- Job: hold 24 PCR samples of up to 100 µl in a cycler block; single use.
- Datum: the wells' lowest points, z = 0.
- Block: 8 x 3 holes, 9 mm pitch, tapers 17 to 17.9° included. Wells measure 6.0 mm across at z = 11.
- Lid: bears at z = 21 with 100 N and follows 0.3 mm of unevenness.
- Closures: film, or plugs 5.56 mm across reaching down to z = 18.5, pressed with up to 30 N each.
- Identical plates stand alongside at 27 mm centres. Length available: 90 mm, including somewhere to grip.
- Room under a plug: 0.2 ml. Heat crosses the plastic round the sample within 1 s.
- Users must see which way round it is, and may cut it into two halves of 12.
- −20 to 105 °C; 121 °C once, empty; ethanol and bleach. Nothing may leach.
- Feed marks can be trimmed only on outside edges, to 0.1 mm.
- 500,000 a year.

Heat sets the wall. Polypropylene 0.25 mm thick passes it in about 0.25² / 0.1 = 0.6 s, so the cone and round bottom have that wall. Medical grade PP also bears the lid's heat and the cleaning agents, and injection moulding makes all 24 wells in one shot.

A 17.5° cone sits mid-way in the range of blocks. It holds too little alone, so a barrel with a 0.35 mm wall brings the room under a plug to 0.30 ml.

The bore is 5.46 mm, 0.1 mm under the plug, below a 1 mm lead-in. Rims stand 1.5 mm above the deck, so film and lid press on narrow rings. The deck is 0.7 mm thick and bends while the cones centre themselves.

It is 26.8 mm wide, which leaves 0.1 mm a side for trimmed gates, and 81 mm long for a finger margin at each end. A cut corner shows the way round, and a shallow groove across the middle guides scissors. Barrel and bore have 0.5° of draft.

The part in CadQuery (millimetres):

```python
"""Plate."""

from math import cos, radians, sin, tan
import cadquery as cq

PITCH = 9
ROWS, COLUMNS = 8, 3
DECK_L, DECK_T = 81, 0.7
GATE_STUB = 0.1  # the most that a trimmed gate leaves on a long edge
DECK_W = COLUMNS * PITCH - 2 * GATE_STUB  # 27 over the stubs, so that plates stand side by side
CORNER_R = 5
CUT_CORNER = 5  # at H3, opposite A1: it shows the way round
EDGE_DRAFT = 3  # deck edge and rims
EDGE_R = 0.2  # the edge that a glove meets
SCORE_R, SCORE_DEPTH = 0.6, 0.15  # round groove across the middle, which guides scissors
HEIGHT = 21
SHOULDER_D, CONE_H = 6, 11
CONE_ANGLE = 17.5  # included; blocks have 17 to 17.9
RIM_D, RIM_H = 7, 1.5
RIM_R = 0.1  # small, to leave the film a wide land
ROOT_R = 0.3  # blends of barrel and rim into the deck
DRAFT = 0.5  # barrel and bore
BORE_D = 5.46
LEAD_H, LEAD_W = 1, 0.2  # lead-in for the plug, which also keeps its rub in the stiff rim short
WALL = 0.25  # cone and bottom, thin for heat transfer
DECK_TOP = HEIGHT - RIM_H
DECK_Z = DECK_TOP - DECK_T
SEAT_Z = HEIGHT - LEAD_H
MOUTH_R = BORE_D / 2 + LEAD_W
HALF = radians(CONE_ANGLE / 2)
SLOPE = tan(radians(DRAFT))
TIP_R = (SHOULDER_D / 2 * cos(HALF) - CONE_H * sin(HALF)) / (1 - sin(HALF))
BARREL_WALL = (SHOULDER_D - BORE_D) / 2 + (SEAT_Z - CONE_H) * SLOPE
KNEE_Z = CONE_H - (BARREL_WALL - WALL / cos(HALF)) / (tan(HALF) - SLOPE)


def tip_point(radius, angle):
    """Point of the section at an angle round the centre of the tip."""
    return (radius * cos(angle), TIP_R + radius * sin(angle))


def make_well():
    """One well with its rim, and the ring of deck round it."""
    barrel_root = (SHOULDER_D / 2 + (DECK_Z - CONE_H) * SLOPE, DECK_Z)
    rim_root = (RIM_D / 2 + RIM_H * tan(radians(EDGE_DRAFT)), DECK_TOP)
    rim_edge = (RIM_D / 2, HEIGHT)
    ring_r = RIM_D / 2 + 2 * ROOT_R
    middle = -(radians(90) + HALF) / 2
    floor_r = TIP_R - WALL
    well = (
        cq.Workplane("XZ")
        .moveTo(0, 0)
        .threePointArc(tip_point(TIP_R, middle), tip_point(TIP_R, -HALF))
        .lineTo(SHOULDER_D / 2, CONE_H)
        .lineTo(*barrel_root)
        .lineTo(ring_r, DECK_Z)
        .lineTo(ring_r, DECK_TOP)
        .lineTo(*rim_root)
        .lineTo(*rim_edge)
        .lineTo(MOUTH_R, HEIGHT)
        .lineTo(BORE_D / 2, SEAT_Z)
        .lineTo(BORE_D / 2 - (SEAT_Z - KNEE_Z) * SLOPE, KNEE_Z)
        .lineTo(*tip_point(floor_r, -HALF))
        .threePointArc(tip_point(floor_r, middle), (0, WALL))
        .close()
        .revolve(360, (0, 0), (0, 1))
    )
    for corner, radius in (barrel_root, ROOT_R), (rim_root, ROOT_R), (rim_edge, RIM_R):
        well = (
            well.edges("%CIRCLE")
            .filter(lambda e: abs(e.radius() - corner[0]) < 1e-4 and abs(e.Center().z - corner[1]) < 1e-4)
            .fillet(radius)
        )
    return well


well = make_well()

# Deck, with a finger margin at each end, three round corners and a cut one
outline = (
    cq.Sketch()
    .rect(DECK_L, DECK_W)
    .vertices("<X or <Y")
    .fillet(CORNER_R)
    .reset()
    .vertices(">X and >Y")
    .chamfer(CUT_CORNER)
    .reset()
)
plate = (
    cq.Workplane("XY", origin=(0, 0, DECK_Z))
    .placeSketch(outline)
    .extrude(DECK_T, taper=EDGE_DRAFT)
    .faces(">Z")
    .edges()
    .fillet(EDGE_R)
)

# Score between the fourth and fifth wells
score = (
    cq.Workplane("XZ")
    .center(0, DECK_TOP - SCORE_DEPTH + SCORE_R)
    .circle(SCORE_R)
    .extrude(DECK_W / 2, both=True)
)
plate = plate.cut(score)

# Wells, each in an opening of the deck
openings = (
    cq.Workplane("XY", origin=(0, 0, DECK_Z))
    .rarray(PITCH, PITCH, ROWS, COLUMNS)
    .circle(RIM_D / 2)
    .extrude(DECK_T)
)
wells = (
    cq.Workplane("XY")
    .rarray(PITCH, PITCH, ROWS, COLUMNS)
    .eachpoint(lambda loc: well.val().moved(loc))
)
result = plate.cut(openings).union(wells)
```
